This part hangs a child's seat from a carrier on a walking frame's post, so that the seat can sit lower than the carrier. Measure from the 6 mm cross bolt in the carrier. The bolt crosses the middle of an upright 25.4 mm bore, 36 mm long, which takes the part. The seat's flat steel pan has its underside 207 mm below the bolt; its middle is 132 mm ahead of the bore's axis and the seat's front edge 209 mm ahead. A strap lug hangs under the part 62 mm ahead. Behind, the post's fittings come within 16 mm of the bore's axis. A sliding trunk support must land on the part's capped upper end, 78 mm above the bolt; the cap is 4 mm thick. The seat carries 500 N, and the lug pulls forward with 500 N, 247 mm below the bolt. Yearly need: 400.

One bent tube can do three jobs: drop the seat, carry the pan and stop the trunk support. It is 25 × 2 mm S355, which enters the 25.4 mm bore with its paint on and clears the post's fittings by almost 4 mm.

With 500 N at the seat's middle, the upright sees 500 N × 132 mm / 770 mm³ = 86 MPa. At the front edge it is 136 MPa, and the lug's pull gives 500 N × 229 mm / 770 mm³ = 149 MPa below the bore. Both are well under the steel's yield of 355 MPa. The bolt hole runs crosswise, near the neutral axis of that bending.

The single bend has a 60 mm centreline radius, so the tube is straight again where the lug sits. The upper end runs on 74 mm above the bolt, and with its cap it meets the trunk support at 78 mm. The lower leg reaches 152 mm ahead, past the seat's middle, and the pan is welded on top.

CAD program (CadQuery, mm):

```python
"""Saddle hanger.

The origin is where the centrelines of the two legs would cross, 219 mm below the cross bolt. z is up, and the seat lies toward -y.
"""

import cadquery as cq

OVERRUN = 1
TUBE_D = 25
TUBE_WALL = 2
POST_Y = 560
POST_TOP = 522
LINER_FLANGE = 3
LIFT = (-175, 50)
FINGER_GAP = 26
LIFT_LANDING = POST_TOP + LINER_FLANGE - LIFT[0] + OVERRUN
CARRIER_H = 36
CARRIER_Z = LIFT_LANDING + FINGER_GAP
HANGER_AHEAD, HANGER_R, HANGER_END_Y = 48, 60, 360
HANGER_Y = POST_Y - HANGER_AHEAD
SADDLE_Z = 541
PAN_T = 2.66
HANGER_Z = SADDLE_Z - PAN_T - TUBE_D / 2
TRUNK = (-125, 0)
TRUNK_CARRIER_Z = 949
PLUG_HEAD = 4
HANGER_TOP = TRUNK_CARRIER_Z + TRUNK[0] - OVERRUN - PLUG_HEAD

CARRIER_BOLT_Z = CARRIER_Z + CARRIER_H / 2
HANGER_PATH = (
    cq.Workplane("YZ")
    .moveTo(0, HANGER_TOP - HANGER_Z)
    .lineTo(0, HANGER_R)
    .tangentArcPoint((-HANGER_R, 0), relative=False)
    .lineTo(HANGER_END_Y - HANGER_Y, 0)
)

bolt_hole = (
    cq.Workplane("YZ", origin=(0, 0, CARRIER_BOLT_Z - HANGER_Z))
    .circle(6.2 / 2)
    .extrude(TUBE_D, both=True)
)

hanger = (
    cq.Workplane("XY", origin=(0, 0, HANGER_TOP - HANGER_Z))
    .circle(TUBE_D / 2)
    .circle(TUBE_D / 2 - TUBE_WALL)
    .sweep(HANGER_PATH)
    .cut(bolt_hole)
)

result = hanger
```
